Two coaxial knobs hang below the moving plate of a microscope's stage. This part hangs from the plate and is the fixed bearing of both. Heights count from the plate's underside, up positive.
- Plate: threaded hole M12 x 0.75, 7 mm deep.
- Outer knob's sleeve: bore 8.05 mm, from -1.05 to -45.3 mm, put on from below. A spring washer in a 0.6 mm gap pushes it up with 20 N; two M8 x 0.75 nuts, each 4 mm thick, back the washer.
- Inner knob's shaft: 3.95 mm, right through. Its pinion rests on this part at +6 mm, and a 15 N spring washer bears on the lower end at -54.3 mm.
- A resting hand pushes the knobs sideways with 20 N at -44.8 mm.
- 5 to 40 °C, wiped with 70% ethanol.
- 2,000 a year.

One part has to locate two turning members on one axis, so I turn it from brass C360 and chrome it against wear and ethanol.

A 14 mm collar, 1 mm thick, seats on the plate and takes the sleeve's upward thrust. Above it, an M12 x 0.75 thread and its relief take 6 mm and end where the pinion rests. Below it the journal is 7.95 mm, which gives the sleeve 0.1 mm of play.

The last 10 mm carry the M8 x 0.75 thread. Washer gap and nuts take 0.6 + 2 x 4 = 8.6 mm, and the thread starts 1 mm inside the sleeve. Its 8 mm crest still lets the 8.05 mm sleeve pass.

The 4 mm bore runs through all 60.3 mm. That is 15 diameters, so it is drilled and reamed from both ends.

The hand bends the journal most just under the collar: 20 x 43.8 / 46.2 mm³ = 19 MPa, which is low for brass.

CAD program (FreeCAD, mm):

```python
"""Post. Its axis is z, up positive; the plate's underside, from which the brief counts heights, lies at z = 135.3 (SKIRT_Z)."""

import FreeCAD as App
import Part
from FreeCAD import Vector

PLAY = 0.05
STAGE_Z = 135
POST_THREAD = (12, 0.75)
BARREL_Z = 90
POST_END = 81


def turned(*outline, edge=0.25):
    """Revolves an outline of (diameter, z) about z, and breaks its square outside edges."""
    p = [Vector(d / 2, 0, z) for d, z in outline]
    sense, points = sum(a.cross(b).y for a, b in zip(p, p[1:] + p[:1])), []
    for a, b, c in zip(p[-1:] + p, p, p[1:] + p[:1]):
        u, v = (b - a).normalize(), (c - b).normalize()
        square = edge and b.x and u.cross(v).y * sense > 0 and abs(u.dot(v)) < 0.1 and min((b - a).Length, (c - b).Length) > 2.2 * edge
        points += [b - u * edge, b + v * edge] if square else [b]
    face = Part.Face(Part.makePolygon(points + points[:1]))
    return face.revolve(Vector(0, 0, 0), Vector(0, 0, 1), 360)


def male(thread, tip, root):
    """Outline of an outside thread, from its tip to the relief at its shoulder."""
    d, pitch = thread
    end = root + max(1.5 * pitch, 1) * (1 if tip > root else -1)
    return [(d, tip), (d, end), (d - 1.4 * pitch, end), (d - 1.4 * pitch, root)]


SKIRT_Z = STAGE_Z + 0.3
POST_TOP = STAGE_Z + 6.3

result = turned(
    (4, POST_END),
    (8, POST_END),
    (8, BARREL_Z + 1),
    (8 - PLAY, BARREL_Z + 1),
    (8 - PLAY, SKIRT_Z - 1),
    (14, SKIRT_Z - 1),
    (14, SKIRT_Z),
    *male(POST_THREAD, POST_TOP, SKIRT_Z)[::-1],
    (4, POST_TOP),
)
Part.show(result)
```
